- Front half of a lantern's left air duct, which is also a frame member.
- Datum: lantern's centre and standing plane.
- Duct centre line: level at 206.3 mm height from the hood, turning down at 51.2 mm out (17 mm radius), straight to 65.9 mm out at 44.5 mm height (23 mm radius), then level into the tank.
- Rear half: a trough 14.8 mm wide. Its flat flange reaches 9.9 mm each side of the centre line and folds round this part's edge.
- Hood wall: 33.7 mm out, stepping in to 32.3 mm from 207.4 mm height up. Tank dome: slopes from 31.5 mm out at 50 mm height to 44.5 mm out at 42.5 mm, then steeply (22 mm radius) to 48 mm out at 32.1 mm. Both ends must lock from inside before soldering.
- Carrying handle: 3 mm wire hooked through at 60 mm out, 204 mm high; 10 N, shared with the rear half.
- Lever bracket, 1.21 mm thick, centred 4.3 mm in front of the seam: enters the inner flank from 70.2 to 77.2 mm height; a 2.4 mm arm leaves the outer flank at 71.5 mm.
- Clear area of this half: 60 mm² or more.
- 200,000 a year.

The duct bends twice and carries a handle and a bracket, so a pressed half suits it: holes and ear come with the same blank. It is 0.38 mm DC01 steel, pressed, pierced and tinned.

The trough is 7.2 mm deep, with a 0.7 mm rib along its back to stiffen the thin wall. That leaves about 86 mm² clear, and about 71 mm² where the bracket's arm crosses.

The flange stays flat all along and stops 0.55 mm short of the rear half's edge, which leaves room for the fold. Near the top it widens to an ear of about 6.2 mm radius with a 6 mm hole, so the 3 mm handle wire swings freely.

A 0.5 mm bead near the upper end stops against the hood. A small tab at each end is bent over inside hood and tank, and holds the frame together for soldering. Two slots take the bracket's tongue and arm with 0.05 mm a side. The outer flank also has a 0.6 mm raised pip above the arm.

CAD program (FreeCAD, mm):

```python
"""Tube front left, lying on its seam: Y is the height above the standing plane, Z points to the lantern's front, and the finished part lies toward -X from the lantern's centre."""

import FreeCAD as App
import Part
from FreeCAD import Vector
from math import cos, radians, sin, tan

T, T_BRACKET = 0.38, 1.21  # sheet gauges
GAP = 0.05  # room for solder
TANK_R, FOOT_R, COLLAR_R, SHOULDER_Z = 49.5, 57, 22.5, 31.5
NECK_R, FOOT_LIP_R = COLLAR_R - T - GAP, FOOT_R - T - GAP
TANK = [(NECK_R, 57, 0), (NECK_R, 54, 1.2), (30, 51.3, 2), (31.5, 50, 2), (44.5, 42.5, 22), (48, SHOULDER_Z + 0.6, 0.8), (TANK_R, SHOULDER_Z, 1.2),
        (TANK_R, 14.5, 2), (54.9, 10.5, 9), (55.3, 3.1, 0.8), (FOOT_LIP_R, 2.5, 1), (FOOT_LIP_R, 1.15, 0)]
TUBE_TOP, TUBE_FOOT, TUBE_R, TUBE_H, RIB_H, TOE_R = 206.3, 44.5, 7.4, 7.2, 0.9, 8
SEAM_R, HEM_R = 9.9, 0.55  # the rear half's flanges are hemmed over those of the front half
TUBE = [(20, TUBE_TOP, 0), (51.2, TUBE_TOP, 17), (65.9, TUBE_FOOT, 23), (20, TUBE_FOOT, 0)]
EAR_X, EAR_Z, EAR_R, EAR_HOLE, EAR_ROOT_X, EAR_RISE, EAR_FALL = 60, 204, 6.8, 6, 44.2, 35, 60
BEAD_X, BEAD_W, BEAD_H, SEAM_END_X, TUBE_END_X, INTAKE_X = 34.6, 2, 0.5, 35.8, 30.6, 31.8  # a shoulder against the hood; the end inside it is cut back below, for the fresh air
HOOD_SEAM = [(BEAD_X - BEAD_W / 2, TOE_R), (BEAD_X - BEAD_W / 2, TOE_R + 0.6), (SEAM_END_X, TOE_R + 0.6), (SEAM_END_X, 2 * SEAM_R), (0, 2 * SEAM_R)]
HOOD_END = [(TUBE_END_X, 1), (TUBE_END_X, TOE_R), *HOOD_SEAM, *[(x, -across) for x, across in HOOD_SEAM[::-1]], (INTAKE_X, -TOE_R), (INTAKE_X, -1)]
DOME_END = [(0, 30), (49.1, 30), (46.7, TUBE_FOOT - TOE_R + 0.5), (45.1, TUBE_FOOT - TOE_R + 0.5), (43.3, 39), (36, TUBE_FOOT), (22.5, 51),
            (22.5, TUBE_FOOT + TOE_R), (27.5, TUBE_FOOT + TOE_R), (27.5, 60), (0, 60)]  # the seams stop at the dome
CLINCH, CLINCH_REACH = (1.4, 4.4), 10  # each half has a tab at each end, which is bent over inside dome and hood
CLINCH_GAP = [(20, CLINCH[0]), (36.4, CLINCH[0]), (31.2, CLINCH[1]), (20, CLINCH[1])]
PIP_Z, RIVET_Z, RIVET_W, PIP_AT, PIP_LEAN, PIP_R, PIP_H = 84.5, 71.5, 2.4, (6.55, 4.3), 63, 3.2, 0.8
HOOD_Z = 187.5
HOOD_TOP_R = 32.3
HOOD_H = 38
PIVOT_Y = -13
PIVOT_Z = 80
WEB_Y = 8.1
TONGUE_Z = -6.3
TONGUE_H = 7
TONGUE = (TONGUE_Z - TONGUE_H / 2, TONGUE_Z + TONGUE_H / 2)  # goes into the tube
ARM = (RIVET_Z - PIVOT_Z - RIVET_W / 2, RIVET_Z - PIVOT_Z + RIVET_W / 2)


def line(rows, closed=False, plane=App.Placement()):
    """Straights and arcs through the rows."""
    first = last = Vector(*rows[0][:2])
    strokes = []
    for before, (x, y, bend), after in zip(rows, rows[1:], rows[2:]):
        corner = Vector(x, y)
        if not bend:
            strokes.append((last, corner))
            last = corner
            continue
        a = (corner - Vector(*before[:2])).normalize()
        b = (Vector(*after[:2]) - corner).normalize()
        half_turn = a.getAngle(b) / 2
        start = corner - a * (bend * tan(half_turn))
        end = corner + b * (bend * tan(half_turn))
        middle = corner + (b - a).normalize() * (bend / cos(half_turn) - bend)
        strokes += [(last, start), (start, middle, end)]
        last = end
    end = Vector(*rows[-1][:2])
    strokes.append((last, end))
    if closed:
        strokes.append((end, first))
    edges = []
    for stroke in strokes:
        points = [plane.multVec(point) for point in stroke]
        curve = Part.LineSegment(*points) if len(points) == 2 else Part.Arc(*points)
        edges.append(curve.toShape())
    return Part.Wire(edges)


def mirrored(rows):
    """The rows and their mirror image, back to the start."""
    return rows + [(-row[0], *row[1:]) for row in rows[::-1] if row[0]]


def box(u0, u1, v0, v1):
    return [(u0, v0), (u1, v0), (u1, v1), (u0, v1)]


def polygon(points):
    """A flat face with these corners."""
    return Part.Face(Part.makePolygon(points + points[:1]))


def beside(rows, step):
    """The rows moved by step to their left."""
    ways = [(Vector(*b[:2]) - Vector(*a[:2])).normalize() for a, b in zip(rows, rows[1:])]
    moved = []
    for (x, y, bend), a, b in zip(rows, ways[:1] + ways, ways + ways[-1:]):
        mitre = (a + b) * (step / (1 + a.dot(b)))
        moved.append((x - mitre.y, y + mitre.x, bend and max(bend - step if a.cross(b).z > 0 else bend + step, 0)))
    return moved


def shell(rows, thickness=-T):
    """A round piece of sheet about the Y axis."""
    section = Part.Face(line(rows + beside(rows, thickness)[::-1], closed=True))
    return section.revolve(Vector(0, 0, 0), Vector(0, 1, 0), 360)


def prism(points):
    """A cutter through the whole tube half."""
    return polygon([Vector(x, y, -SEAM_R) for x, y in points]).extrude(Vector(0, 0, 2 * SEAM_R))


def tube_x(z):
    """Where the middle of a tube's straight leg lies at that height."""
    return TUBE[1][0] + (TUBE[2][0] - TUBE[1][0]) * (TUBE_TOP - z) / (TUBE_TOP - TUBE_FOOT)


def pip(z):
    """A plane along a tube half's outer flank at that height, 0.2 mm under its face."""
    slope, lean = tube_x(z) - tube_x(z + 1), radians(PIP_LEAN)
    normal = Vector(sin(lean), slope * sin(lean), cos(lean))
    return App.Placement(Vector(tube_x(z) + PIP_AT[0], z, PIP_AT[1]), App.Rotation(Vector(0, 0, 1), normal))


def trough_rows(swell=0, toe=TOE_R + 0.7):
    """The outer face of a tube half, with its rib, as (across, up, bend)."""
    return mirrored([(-toe, T, 0), (-TUBE_R - swell, T, 0.6), (0.3 - TUBE_R - swell, TUBE_H + swell, 5.3 + swell), (-1.4, TUBE_H + swell, 0.8), (0, TUBE_H + RIB_H + swell, 1.2)])


def trough(depth, dimples):
    """All that lies under a tube half's outer face (depth 0) or its inner face (depth T)."""
    def under(x, swell):
        rows = beside(trough_rows(swell), -depth)
        plane = App.Placement(Vector(x, TUBE_TOP, 0), App.Rotation(Vector(1, 1, 1), 120))  # across runs along Y, up along Z
        return line(rows + [(rows[-1][0], -1, 0), (rows[0][0], -1, 0)], closed=True, plane=plane)

    bead_end = BEAD_X + BEAD_W / 2
    path = line([(bead_end, TUBE_TOP, 0)] + TUBE[1:])
    part = path.makePipeShell([under(bead_end, 0)], True, False)
    stations = ((TUBE[0][0], 0), (BEAD_X - BEAD_W / 2, 0), (BEAD_X, BEAD_H), (bead_end, 0))
    bead = Part.makeLoft([under(x, swell) for x, swell in stations], True, True)
    part = part.fuse(bead)
    for z in dimples:
        ball = Part.makeSphere(PIP_R - depth, Vector(0, 0, PIP_H - PIP_R), Vector(-1, 0, 0))
        ball.Placement = pip(z)
        part = part.fuse(ball)
    return part.removeSplitter()


def seam_edges(inset=0):
    """The outer edge of a tube's seam, with the bail ear, and its inner edge; the metal lies to the right of both."""
    start, elbow, heel, end = beside(TUBE, SEAM_R)
    top, fall = EAR_Z + EAR_R, radians(EAR_FALL)
    tip = EAR_X + EAR_R * tan(fall)
    leg, slant = Vector(*heel[:2]) - Vector(*elbow[:2]), Vector(cos(fall), sin(fall))
    reach = (Vector(*elbow[:2]) - Vector(tip, top)).cross(leg).z / slant.cross(leg).z
    root = Vector(tip, top) + slant * reach
    outer = [start, (EAR_ROOT_X, start[1], elbow[2]), (EAR_ROOT_X + (start[1] - top) / tan(radians(EAR_RISE)), top, 2.5), (tip, top, EAR_R), (root.x, root.y, 2.5), heel, end]
    return beside(outer, -inset), beside(beside(TUBE, -SEAM_R)[::-1], -inset)


TONGUE_SLOT, RIVET_SLOT = [box(PIVOT_Z + low - GAP, PIVOT_Z + high + GAP, -PIVOT_Y - WEB_Y - T_BRACKET - GAP, -PIVOT_Y - WEB_Y + GAP) for low, high in (TONGUE, ARM)]


def clinches():
    """A tube half's two tabs, lying on the inside of dome and hood."""
    dome, hood = [(*row[:2], 0) for row in TANK[3:5]], [(HOOD_TOP_R, HOOD_Z + z, 0) for z in (HOOD_H, 0)]
    inside = trough(T, ())
    tabs = []
    for wall, z in ((dome, TUBE_FOOT), (hood, TUBE_TOP)):
        strip = Part.makeBox(TANK_R, CLINCH[1] - CLINCH[0], CLINCH_REACH, Vector(0, z + CLINCH[0], 0))
        tabs.append(shell(beside(wall, -T)).common(strip).cut(inside))
    return tabs


inset = HEM_R
slots = [TONGUE_SLOT, RIVET_SLOT]
dimples = [PIP_Z]

outer, inner = seam_edges(inset)
half = Part.Face(line(outer + inner, closed=True)).extrude(Vector(0, 0, T))
half = half.fuse(trough(0, dimples)).cut(trough(T, dimples))
half = half.common(Part.makeBox(600, 600, 60, Vector(-300, -300, 0))).removeSplitter()

half = half.cut(prism(DOME_END))
half = half.cut(prism([(x, TUBE_TOP + across) for x, across in HOOD_END]))
half = half.cut(prism([(x, TUBE_FOOT + across) for x, across in CLINCH_GAP]))  # the tab has left this gap
half = half.cut(Part.makeCylinder(EAR_HOLE / 2, 2 * SEAM_R, Vector(EAR_X, EAR_Z, -SEAM_R)))
for slot, side in zip(slots, (-1, 1)):
    opening = polygon([Vector(tube_x(PIVOT_Z), y, z) for y, z in slot])
    half = half.cut(opening.extrude(Vector(side * SEAM_R, 0, 0)))
for tab in clinches():
    half = half.fuse(tab)

result = half.removeSplitter().mirror(Vector(0, 0, 0), Vector(1, 0, 0))
Part.show(result)
```
